A camera's lens carriage slides on a track. This lever holds it there and latches it to the focus slide; pinching its grip must release both.

From the pivot, a 3 mm pin on the carriage's deck (ahead = away from the film, out = from the track's centre; heights from the deck's top):
- Track edge to clamp: 4.5 out, 1.25 to 2.25 below, reached through an opening 2.5 to 8.5 behind.
- Slide's notch: holding face 10.65 ahead, mouth 6.5 out, floor 8 out, from 1 below to 1.5 above. Its front wall, 15 ahead, comes in to 3.8 out.
- Spring: 7.5 mm outside, 5.9 inside, axis 11.3 ahead and 7.9 above. Its end bears 4 mm inward of the pivot and pushes out with 11 N, or 14 N when pinched.
- The lens standard's foot, 5.5 inward, can stop the pinch, at about 11 degrees.

Indoor and outdoor use; 20,000 a year.

Three jobs lie at three heights, so this is one stamping of 1 mm soft steel with two flanges, made in a progressive die and nickelled.

The flat plate lies on the deck and turns on a 3.16 mm hole. Ahead, a flange 9.6 mm wide stands up as the grip, with an embossed peg, 3 mm at its tip and 5 mm at its root, to centre the spring. Behind, a 4 mm wide shoe bends down through the opening onto the track's edge, 6 mm from the pivot. The spring's 11 N becomes 11 x 11.3 / 6 = 21 N there. That bends the shoe with about 70 MPa, which soft steel bears.

The tooth's steep face stands 10.7 mm ahead, 0.05 mm from the notch's face, and reaches 1 mm into the notch. A pinch of 11 degrees draws it back 2 mm and lifts the shoe 1.2 mm, so both let go together. The plate's inner edge then meets the standard's foot.

The plate's front corner is not right yet. It stands 16.1 mm ahead and 3.5 out, and passes the notch's front wall by only 0.3 mm. The hole's play, 0.08 mm to a side, tilts the lever about the shoe's rear end and lets the corner out by 0.08 x 24.1 / 8 = 0.24 mm. A shoe bent 0.03 mm too far out uses up the rest; the corner then bears on the wall and takes the spring's push off the shoe. So the plate's outer edge ahead of the tooth must be cut back by 2 mm, to 1.5 out.

CAD program (FreeCAD, mm):

```python
"""Clamp lever, in the camera's coordinates.

The pivot is at y = 22.7, z = 19.5, and the deck's top at x = 68.9.
Up from the deck is -x, ahead is -y, and out is +z.
"""

import math

import FreeCAD as App
import Part
from FreeCAD import Vector

SHEET = 0.8
STRIP = 1
SHOULDER_D = 3
KNUCKLE_R = 1.05
HINGE_X = 74.5
HINGE_Y = SHEET + KNUCKLE_R
RAIL_H = 5.4
RAIL_Z = 24
RAIL_X = HINGE_X + HINGE_Y - SHEET - RAIL_H
DECK_T = 1.2
BOARD_T = 1.5
COLUMN_Z = 14
DECK_X = RAIL_X - 0.05 - DECK_T
CLAMP_PIVOT = (22.7, 19.5)
SHOE_ARM = 6
GRIP_X = 61
GRIP_Y = 11.4
TOOTH_Y = 12
TOOTH_Z = 27
SEAT_D, SEAT_H = 3, 1


def area(x, y0, z0, y1, z1):
    """A rectangle of the plate between two corners, with its middle at x."""
    return Part.makeBox(STRIP, y1 - y0, z1 - z0, Vector(x - STRIP / 2, y0, z0))


def bend(start, end, centre):
    """A quarter circle about the centre."""
    middle = centre + (start + end - centre * 2) * math.sqrt(0.5)
    return Part.Arc(start, middle, end).toShape()


def bent_strip(points, centre, y, width):
    """A strip with one bend, from its outline in x and z, centred on y."""
    p = [Vector(px, y - width / 2, pz) for px, pz in points]
    c = Vector(centre[0], y - width / 2, centre[1])
    outline = Part.Wire([
        Part.makeLine(p[0], p[1]),
        bend(p[1], p[2], c),
        Part.makeLine(p[2], p[3]),
        Part.makeLine(p[3], p[4]),
        Part.makeLine(p[4], p[5]),
        bend(p[5], p[6], c),
        Part.makeLine(p[6], p[7]),
        Part.makeLine(p[7], p[0]),
    ])
    return Part.Face(outline).extrude(Vector(0, width, 0))


def emboss(point, t, d=SEAT_D, h=SEAT_H):
    """An embossed peg toward -z from a face at this point, and the pit behind it."""
    peg = Part.makeCone(d / 2, d / 2 + h, h, point - Vector(0, 0, h))
    return peg, peg.translated(Vector(0, 0, t))


x, grip, (y, z) = DECK_X - 0.05 - STRIP / 2, COLUMN_Z + BOARD_T + STRIP / 2, CLAMP_PIVOT
half = STRIP / 2
back = 0.6 + half  # from a corner of the middle line to the start of its bend

plate = area(x, GRIP_Y - 4.8, grip + 1.6, y + SHOE_ARM + 2, RAIL_Z - 1)
plate = plate.fuse(area(x, y - 5.2, COLUMN_Z + 0.75, y + 3, z))

# drops into the focus slide's notch
tooth = Part.Face(Part.makePolygon([
    Vector(x - half, TOOTH_Y, z),
    Vector(x - half, TOOTH_Y, TOOTH_Z),
    Vector(x - half, TOOTH_Y - 1.8, TOOTH_Z),
    Vector(x - half, TOOTH_Y - 4, z),
    Vector(x - half, TOOTH_Y, z),
])).extrude(Vector(STRIP, 0, 0))
plate = plate.fuse(tooth)

pivot_hole = Part.makeCylinder(
    SHOULDER_D / 2 + 0.08, 2 * STRIP, Vector(x - STRIP, y, z), Vector(1, 0, 0)
)
plate = plate.cut(pivot_hole)

grip_strip = bent_strip(
    [
        (x + half, z),
        (x + half, grip + back),
        (x - back, grip - half),
        (GRIP_X - 4.5, grip - half),
        (GRIP_X - 4.5, grip + half),
        (x - back, grip + half),
        (x - half, grip + back),
        (x - half, z),
    ],
    (x - back, grip + back),
    GRIP_Y,
    2 * 4.8,
)

# the shoe bears on the rail's edge
shoe_z = RAIL_Z + STRIP / 2
shoe = bent_strip(
    [
        (x - half, z),
        (x - half, shoe_z - back),
        (x + back, shoe_z + half),
        (RAIL_X + 1.8, shoe_z + half),
        (RAIL_X + 1.8, shoe_z - half),
        (x + back, shoe_z - half),
        (x + half, shoe_z - back),
        (x + half, z),
    ],
    (x + back, shoe_z - back),
    y + SHOE_ARM,
    2 * 2,
)

peg, pit = emboss(Vector(GRIP_X, GRIP_Y, grip - STRIP / 2), STRIP)

result = plate.fuse(grip_strip).fuse(shoe).fuse(peg).cut(pit).removeSplitter()
Part.show(result)
```
